The stem joins a desk clock's foot to the arm that carries its case. Measured from the top face of the foot, the arm's 9 mm round tube crosses the stem's axis with its centre line 96.1 mm up, sloping there by 4.5 degrees. Below the face come 0.8 mm of sheet with a 6.2 mm hole, a 5 mm iron web with a 6.6 mm hole, a 1.6 mm lock washer and a standard M6 nut 5.2 mm high; a card lies 15 mm below the face. A finial leaves room for a stem of up to 12 mm diameter. A hand pressing on the arm bends the stem with up to 2.3 N·m. The finish must match satin pewter-coloured neighbours, and 20,000 stems are made a year.

An 8 mm bar has a section modulus of 50 mm³, so 2.3 N·m gives about 46 MPa, well within mild steel. Unclamped, the stud's 4.8 mm core would see 215 MPa, so this joint is to be tested. S235 also brazes readily, so the stem is sawn and turned from it, and milled at the top.

The lower end steps down to a 6 mm stud, whose shoulder sits on the foot. Sheet, web, washer and nut take 12.6 mm. The stud is 13.5 mm long, so it passes the nut by 0.9 mm and still ends 1.5 mm above the card.

The upper end is coped to the tube at its slope of 4.5 degrees. The cope's radius is 4.55 mm, which leaves 0.05 mm for silver braze to run in. The bar ends 2.5 mm below the tube's centre line, so the cope cradles the tube's underside without thin horns up its sides.

The part in CadQuery (millimetres):

```python
"""Stem."""

from math import asin, degrees, sqrt
import cadquery as cq

BASE_TOP = 17.5
STUD_D = 6
STUD_L = 13.5
STUD_CHAMFER = 0.7
CASE_Z = 171
CASE_R = 50
SPACER_H = 2.4
FLOAT = 0.7
STEM_D = 8
TUBE_D = 9
BEND_X = 4.5
ARM_R = CASE_R + SPACER_H + FLOAT + TUBE_D / 2
COPE_Z = CASE_Z - sqrt(ARM_R**2 - BEND_X**2) - BASE_TOP  # the tube's centre line above the stem's shoulder
COPE_SLOPE = degrees(asin(BEND_X / ARM_R))
COPE_R, COPE_HORN = TUBE_D / 2 + 0.05, 2.5  # with the brazing gap

stud = (
    cq.Workplane("XY")
    .circle(STUD_D / 2)
    .extrude(-STUD_L)
    .faces("<Z")
    .edges()
    .chamfer(STUD_CHAMFER)
)
cope = (
    cq.Workplane("YZ", origin=(0, 0, COPE_Z))
    .circle(COPE_R)
    .extrude(STEM_D, both=True)
    .rotate((0, 0, COPE_Z), (0, 1, COPE_Z), COPE_SLOPE)
)
stem = (
    cq.Workplane("XY")
    .circle(STEM_D / 2)
    .extrude(COPE_Z - COPE_HORN)
    .union(stud)
    .cut(cope)
)

result = stem
```
